This is one half of a hand-tightened clamp that slides on a torch mast and carries a swivelling arm. 300 a year.

Datum: the axis of the 20 mm rod, and the plane on which the arm turns. The other clamp half meets you on a plane through the rod's axis. An M5 bolt with a wing nut joins the halves 22 mm to one side, on the swivel plane's level. An M6 knob comes through the other half 22 mm to the other side, 7 mm below that level. On that side the other half is cut back 1 mm from the plane, so that the knob can draw it onto the rod.

The arm's hub is 30 mm across and 14 mm thick, with a 12 mm hole. It turns about a point 20 mm behind the parting plane and 23 mm toward the knob. On it lies a 3 mm washer, whose 12.2 mm hole has flats 10.2 mm apart, then an M6 × 18 clamping screw. Turning the arm must not loosen that screw. Torch and lead weigh 2 kg, up to 130 mm from the rod.

Hand clamping has to hold 20 N × 130 mm = 2.6 N m without slipping, and the piece hangs on a slender mast, so it should be light. I mill it from 6061 aluminium.

The half-bore is 36 mm long, which turns that moment into a couple of only about 110 N on the rod. One ear, 6 mm thick, takes the M5 bolt with its head countersunk. On the other side, a 14 mm thick pad takes the knob's M6 thread, 10 mm deep, and carries the swivel seat.

The seat is 30 mm across, like the hub, with its middle relieved 0.5 mm over 24 mm. The hub therefore grips on the rim, where friction has the longest lever.

An 11.9 mm post rises through the hub. Its top 3 mm has flats 10 mm apart that keep the washer from turning, so a push on the arm never reaches the screw. The post ends 0.5 mm below the washer's top, so the screw clamps the washer and not the post.

The model, in CadQuery:

```python
"""Slider. The half of the rod clamp that carries the swivel's seat, whose face is z = 0; the rod is the z axis."""

import cadquery as cq

PIVOT_RUN = 0.1
ROD_D = 20
BLEND = 3.5
SLIDER_D = 28
SLIDER_BAND = 30
SLIDER_L = 36
SLIDER_BOLT_Y, SLIDER_EAR, SLIDER_EAR_T = -22, 14, 6
KNOB_Y, SEAT_T = 22, 14
SEAT_RELIEF, SEAT_RELIEF_DEPTH = 24, 0.5  # the swivel grips on its rim
CAP_FROM = -29
CAP_TO = 29
SWIVEL_AT, SWIVEL_D, SWIVEL_T, SWIVEL_HOLE = (-20, 23), 30, 14, 12
SWIVEL_FLATS = 10
SWIVEL_WASHER_T = 3
LEVER_THREAD_L = 18
METRIC = {3: (0.5, 3.4, 5.5, 2.5, 5.5, 2.4, 3.2, 7, 0.5), 4: (0.7, 4.5, 7, 3, 7, 3.2, 4.3, 9, 0.8), 5: (0.8, 5.5, 8.5, 4, 8, 4.7, 5.3, 10, 1),
          6: (1, 6.6, 10, 5, 10, 5.2, 6.4, 12, 1.6), 8: (1.25, 9, 13, 6, 13, 6.8, 8.4, 16, 1.6), 10: (1.5, 11, 16, 8, 16, 8.4, 10.5, 20, 2)}
PITCH, CLEAR = ({d: row[k] for d, row in METRIC.items()} for k in (0, 1))
CORE = {d: round(d - pitch + 0.001, 1) for d, pitch in PITCH.items()}
SUNK_HEAD = 2.24  # ISO 10642, times the thread


def turned(profile):
    """A solid of revolution about z, from (diameter, z) corners."""
    return cq.Workplane("XZ").polyline([(d / 2, z) for d, z in profile]).close().revolve(360, (0, 0, 0), (0, 1, 0))


def drill_depth(thread, length):
    return length + 1.5 * PITCH[thread] + 0.1


def tapped(thread, length):
    """A blind tapped hole down from z = 0, with its drill's point."""
    depth, core = drill_depth(thread, length), CORE[thread]
    return turned([(0, 0), (thread, 0), (thread, -length), (core, -length), (core, -depth), (0, -depth - 0.3 * core)])


KNOB_THREAD_L = 10
SWIVEL_POST, FLATS_FROM, POST_TOP = SWIVEL_HOLE - PIVOT_RUN, SWIVEL_T - 0.5, SWIVEL_T + SWIVEL_WASHER_T - 0.5

slider = cq.Workplane("XY").circle(SLIDER_D / 2).extrude(SLIDER_L / 2, both=True)

for d, depth in ((SLIDER_D, SEAT_T), (SLIDER_BAND, SLIDER_EAR_T / 2 if SLIDER_EAR is None else SLIDER_EAR / 2)):
    web = (
        cq.Workplane("XY")
        .polyline([(0, 0), (0, CAP_TO), (SWIVEL_AT[0], CAP_TO), SWIVEL_AT, (1 - SLIDER_D / 2, 0)])
        .close()
        .extrude(-depth)
    )
    seat = (
        cq.Workplane("XY")
        .circle(d / 2)
        .extrude(-depth)
        .union(web)
        .union(cq.Workplane("XY").center(*SWIVEL_AT).circle(SWIVEL_D / 2).extrude(-depth))
        .edges("|Z")
        .filter(lambda e: e.Center().x < -1)
        .fillet(BLEND)
    )
    slider = slider.union(seat)

ear = (
    cq.Workplane("XY")
    .circle(SLIDER_BAND / 2)
    .extrude(SLIDER_EAR / 2, both=True)
    .union(
        cq.Workplane("XY")
        .center(-SLIDER_EAR_T / 2, CAP_FROM / 2)
        .rect(SLIDER_EAR_T, -CAP_FROM)
        .extrude(SLIDER_EAR / 2, both=True)
    )
    .edges("|Z")
    .edges(cq.selectors.NearestToPointSelector((-SLIDER_EAR_T, -SLIDER_BAND / 2, 0)))
    .fillet(BLEND)
    .edges("|X")
    .edges("<Y")
    .fillet(SLIDER_EAR / 2 - 0.5)
)
slider = slider.union(ear)

slider = slider.copyWorkplane(cq.Workplane("YZ")).split(keepBottom=True)
slider = slider.cut(cq.Workplane("XY").circle(ROD_D / 2).extrude(SLIDER_L, both=True))

slider = slider.cut(cq.Workplane("XY").center(*SWIVEL_AT).circle(SEAT_RELIEF / 2).extrude(-SEAT_RELIEF_DEPTH))
post = (
    cq.Workplane("XY", origin=(*SWIVEL_AT, -SEAT_RELIEF_DEPTH))
    .circle(SWIVEL_POST / 2)
    .extrude(SEAT_RELIEF_DEPTH + FLATS_FROM)
)
flats = (
    cq.Workplane("XY", origin=(*SWIVEL_AT, FLATS_FROM))
    .circle(SWIVEL_POST / 2)
    .extrude(POST_TOP - FLATS_FROM)
    .intersect(
        cq.Workplane("XY", origin=(*SWIVEL_AT, FLATS_FROM))
        .rect(SWIVEL_FLATS, SWIVEL_HOLE)
        .extrude(POST_TOP - FLATS_FROM)
    )
)
slider = slider.union(post.union(flats))
slider = slider.cut(tapped(6, LEVER_THREAD_L + 1.5).translate((*SWIVEL_AT, POST_TOP)))

slider = slider.copyWorkplane(cq.Workplane("ZY", origin=(-SLIDER_EAR_T, SLIDER_BOLT_Y, 0))).cskHole(
    CLEAR[5], SUNK_HEAD * 5, 90
)
slider = slider.cut(
    tapped(6, KNOB_THREAD_L).rotate((0, 0, 0), (0, 1, 0), 90).translate((0, KNOB_Y, -SEAT_T / 2))
)

result = slider
```
